Round air cylinders and reservoirs, 50 mm across, lie along a flat carrier plate on a robot's tool, and each needs two seats that fix it at the right height. The cylinder's axis runs 35 mm above the plate, and the next cylinder may lie only 78 mm away. The plate offers each seat two holes for M5 screws, 62 apart and symmetrical to the axis, from which 8 mm of thread stands out. A matching cap closes over the cylinder's upper half down to 3 mm above the axis, with two M5 screws on the same lines that reach 15 mm below the axis. A cylinder pushes lengthwise with up to 550 N, shared by its two seats, and must not creep. The air is dry and the tool moves fast, so weight counts. That makes 3,200 a year.

The shape is the same all the way through, so I cut it by laser from 12 mm 6061-T6 plate: a block 76 wide and 35 high with a half-round of 25 mm radius in its top. That leaves 10 mm of metal under the cylinder, and the width stays within the 78 mm pitch.

One M5 thread runs right through each shoulder, 31 mm from the middle. The plate's screw enters 8 mm from below and the cap's 15 mm from above, so they never meet in the 35. Two holes serve four screws, and a jig sets them square.

Each seat must resist 275 N. With friction of 0.15 on both halves, that takes about 920 N of squeeze, or 460 N per screw, a small part of what an M5 gives.

CAD program (OpenSCAD, mm):

```openscad
// Cylinder clamp. The cylinder's axis is the z axis; +y leads away from the carrier plate, whose face lies at y = -35.

$fn = 96;

ADAPTER_HALF = 81;
PLATE = 10;
TANK_D = 50;
TANK_Y = -126;
CLAMP_WIDTH = 76;
CLAMP_THICK = 12;
CLAMP_PITCH = 31;
CORNER_R = 1;
eps = 0.01;

CARRIER_FACE = -ADAPTER_HALF - PLATE;
CLAMP_HEIGHT = CARRIER_FACE - TANK_Y;
PINCH_SCREW_D = 5;

module clamp_face() {
    difference() {
        offset(r = CORNER_R) offset(delta = -CORNER_R)
            translate([-CLAMP_WIDTH / 2, -CLAMP_HEIGHT])
                square([CLAMP_WIDTH, CLAMP_HEIGHT]);
        circle(d = TANK_D, $fn = 192);
    }
}

module clamp_holes() {
    for (x = [-CLAMP_PITCH, CLAMP_PITCH])
        translate([x, -CLAMP_HEIGHT - eps, CLAMP_THICK / 2])
            rotate([-90, 0, 0])
                cylinder(d = PINCH_SCREW_D, h = CLAMP_HEIGHT + 2 * eps);
}

difference() {
    linear_extrude(height = CLAMP_THICK) clamp_face();
    clamp_holes();
}
```
